All supplies enter our palletizing station at its rear, through one panel. Please design it.

It closes the end of a sheet deck 290 mm wide, whose top is 212 mm above the floor; the base below is at 150 mm. The panel's outer face is the datum. The deck has two M4 nuts 15 mm in from it, 128 mm either side of the middle. The deck's end edge is 4 mm in.

The panel carries three inlets: mains, signals and safeguards. Each has a 70 x 36 mm face, needs a 44 x 26 mm opening, and has two M4 screws 58 mm apart. It also carries an M12 air fitting with a 15.5 mm collar, and an M6 earth connection that must stay bare. Plugs are pushed in with up to 100 N. The hall is dry, but the panel gets scratched. 120 a year.

Scratches and a bare earth point rule out paint, so I use 2 mm stainless 304. It is laser cut and folded once.

The upright is 290 mm wide and runs from 151 to 214 mm high. A 24 mm flange lies on the deck and has two M4 holes, so the panel lifts off with its inlets. The inlets and the air fitting share one line at 181 mm. The openings are at 96, 22 and -84 mm from the middle. That leaves 36 mm between two inlet faces, where the air fitting's 12.3 mm hole sits centrally. The 6.6 mm earth hole is near the end, at -133 mm.

A plug pushed with 100 N acts 33 mm below the fold: 3.3 Nm on a strip 290 mm wide, or 17 MPa. The lower edge is free, but the deck's end is 2 mm behind the sheet and stops it.

CAD program (FreeCAD, mm):

```python
"""Connector panel. Its outer face lies at x = -675 and looks toward -x; y = 0 is the deck's middle and z = 0 the floor."""

import math

import FreeCAD as App
import Part
from FreeCAD import Vector

X, Y, Z = Vector(1, 0, 0), Vector(0, 1, 0), Vector(0, 0, 1)
BOTH = (1, -1)
CLEAR = {4: 4.5, 6: 6.6}


def pierce(points, along, d, depth):
    """Round holes that the laser cuts or the printer leaves."""
    return [Part.makeCylinder(d / 2, depth, Vector(*p), along) for p in points]


def folded(x0, x1, z0, z1, y, t):
    """The section of a sheet with its outer corner at x0, z1, bent at an inside radius of its thickness."""
    r = 2 * t
    centre = Vector(x0 + r, y, z1 - r)
    middle = Vector(-math.sqrt(0.5), 0, math.sqrt(0.5))
    outer = [centre + Z * r, centre + middle * r, centre - X * r]
    inner = [centre - X * t, centre + middle * t, centre + Z * t]
    foot = [Vector(x0, y, z0), Vector(x0 + t, y, z0)]
    end = [Vector(x1, y, z1 - t), Vector(x1, y, z1)]
    edges = [
        Part.LineSegment(end[1], outer[0]),
        Part.Arc(*outer),
        Part.LineSegment(outer[2], foot[0]),
        Part.LineSegment(foot[0], foot[1]),
        Part.LineSegment(foot[1], inner[0]),
        Part.Arc(*inner),
        Part.LineSegment(inner[2], end[0]),
        Part.LineSegment(end[0], end[1]),
    ]
    return Part.Face(Part.Wire([e.toShape() for e in edges]))


PORT_THREADS = {"Air fitting": (12, 1)}
BASE_END = 675
BASE_TOP = 150
EARTH_BOLT = 6
CABINET_SIDE = 145
DECK_TOP = 212
DECK_BOLT = 4
REAR_T, REAR_FLANGE, REAR_SCREWS = 2, 24, [(-660, side * 128) for side in BOTH]
INLETS, INLET, INLET_Z, INLET_PITCH = {"Mains inlet": 96, "Signal connector": 22, "Safeguard connector": -84}, (70, 36, 44, 26), 181, 58
INLET_BOLT, AIR_INLET_Y, INLET_EARTH = 4, -31, (-133, 192)


def window(y, z, w, h, radius):
    box = Part.makeBox(REAR_T, w, h, Vector(-BASE_END, y - w / 2, z - h / 2))
    corners = [e for e in box.Edges if abs(e.Length - REAR_T) < 1e-6]
    return box.makeFillet(radius, corners)


def inlet_screws(y):
    return [(y + side * INLET_PITCH / 2, INLET_Z) for side in BOTH]


top = DECK_TOP + REAR_T
section = folded(-BASE_END, REAR_FLANGE - BASE_END, BASE_TOP + 1, top, -CABINET_SIDE, REAR_T)
panel = section.extrude(Y * (2 * CABINET_SIDE))

cuts = pierce([(x, y, top) for x, y in REAR_SCREWS], -Z, CLEAR[DECK_BOLT], REAR_T)
for y in INLETS.values():
    cuts.append(window(y, INLET_Z, *INLET[2:], 2))
    cuts += pierce([(-BASE_END, u, v) for u, v in inlet_screws(y)], X, CLEAR[INLET_BOLT], REAR_T)
cuts += pierce([(-BASE_END, AIR_INLET_Y, INLET_Z)], X, PORT_THREADS["Air fitting"][0] + 0.3, REAR_T)
cuts += pierce([(-BASE_END, *INLET_EARTH)], X, CLEAR[EARTH_BOLT], REAR_T)

result = panel.cut(cuts).removeSplitter()
Part.show(result)
```
